Six of these hold two steel plates 143 mm apart in the base of a delivery robot, 12,000 a year. The lower plate is 7.94 mm thick and the upper 4.76, each with a 6.6 mm hole on the post's axis for an M6 screw from outside; the screws reach 12 and 11 mm past the plates' inner faces. The body above weighs about 35 kg with its load. A guest may push it backward with 100 N at 900 mm above the floor, 815 mm above the lower plate, and the front and rear rows of posts stand at least 224 mm apart. Beside two of the posts a sheet-metal foot comes within 12 mm of the axis.

The push makes 100 × 0.815 = 81.5 N m, or 81.5 / 0.224 = 364 N on a row, so even one post alone would carry it at under 2 MPa. Strength doesn't set the diameter; a square, steady seat does.

I take 19.05 mm round bar in 6061-T6. Its end bears on a ring about 6 mm wide round the plate's hole, and the radius of 9.5 mm stays 2.5 clear of the neighbouring foot. The bar is used at its stock diameter. Only the ends are worked: faced to 143 mm, because the six lengths together decide whether the plates lie parallel, and tapped M6.

The threads are 15 mm deep, so the 12 mm of screw never reaches their end. Both ends are alike, so a post can't go in upside down.

The model, in OpenSCAD:

```openscad
// Chassis post.

$fn = 96;

POST_L = 143;
POST_D = 19.05;
END_THREAD = 15;

size = 6;
PITCH = 1;
TAP_DRILL = 5;

eps = 0.01;

// With the drill's 118 degree point.
module drilled_hole(d, depth) {
    rotate_extrude()
        polygon([
            [0, -eps],
            [d / 2, -eps],
            [d / 2, depth],
            [0, depth + d / 2 / tan(59)]
        ]);
}

// Drawn at the major diameter, and drilled three pitches deeper.
module blind_thread(size, depth) {
    translate([0, 0, -eps])
        cylinder(d = size, h = depth + eps);
    drilled_hole(TAP_DRILL, depth + 3 * PITCH);
}

difference() {
    cylinder(d = POST_D, h = POST_L);

    blind_thread(size, END_THREAD);
    translate([0, 0, POST_L])
        mirror([0, 0, 1])
            blind_thread(size, END_THREAD);
}
```
